A lift-off vacuum chuck is centred by this ring and turned on it by hand. The ring sits in a Ø40 mm pocket, 8 mm deep, in a plate whose top is lapped flat as the chuck's seat; the chuck has a recess of Ø40 mm, 3.5 mm deep. Vacuum rises in the middle of the pocket and must get out into a slot, 4 mm wide and 6 mm deep, that crosses the plate's top on both sides, and a ring nut of Ø29 mm has to be lowered through the ring and tightened inside it. Side forces are about 1 N, the air is dry, and the workshop builds 40 machines a year with one ring in each.

A separate ring lets the plate's top be lapped in one sweep, with no spigot in the way. It is pressed in afterwards.

The lower part is Ø40.05, a press fit, with a thinner lead-in. The press diameter ends 0.5 mm below the plate's top, so only the running diameter, Ø39.94, meets the chuck, with 0.06 mm of play. The spigot stands 3 mm high in a recess of 3.5 mm; the chuck therefore rests on the lapped face and never on the ring. A chamfer at the top guides it on.

The bore is 35 mm, which leaves 3 mm round the nut and a wall of 2.5 mm. Two opposite ports of 3.5 mm, centred 3.5 mm below the plate's top, open into the slot within its width and depth.

Bronze, because the chuck is turned on it dry, again and again. Seat and bore are turned in one chucking, the spigot in a second.

The model, in OpenSCAD:

```openscad
// Centring ring. Pressed into the index plate, whose top is z = 0. The chuck turns on it, and its ports feed the vacuum slot

$fn = 192;

DISC_TOP = 169;
THRUST_T = 1;
CHUCK_T = 9;
CHUCK_TOP = 195;
INDEX_LOW = DISC_TOP + THRUST_T;
INDEX_TOP = CHUCK_TOP - CHUCK_T;
INDEX_WEB = 8;
// the centring ring
SPIGOT_D = 40;
SPIGOT_BORE = 35;
SPIGOT_PORT = 3.5;
SPIGOT_H = 3;

low = INDEX_LOW + INDEX_WEB - INDEX_TOP;
tight = SPIGOT_D + 0.05;
free = SPIGOT_D - 0.06;

// Revolves rows of [diameter, z] about the z axis.
module turned(rows, bore) {
    rotate_extrude()
        polygon([
            [bore / 2, rows[0][1]],
            for (row = rows) [row[0] / 2, row[1]],
            [bore / 2, rows[len(rows) - 1][1]]
        ]);
}

difference() {
    turned([
        [SPIGOT_D - 0.4, low],
        [tight, low + 0.6],
        [tight, -0.5],
        [free, -0.5],
        [free, SPIGOT_H - 0.8],
        [SPIGOT_D - 1, SPIGOT_H]
    ], bore = SPIGOT_BORE);

    translate([-SPIGOT_D, 0, -SPIGOT_PORT])
        rotate([0, 90, 0])
            cylinder(d = SPIGOT_PORT, h = 2 * SPIGOT_D);
}
```
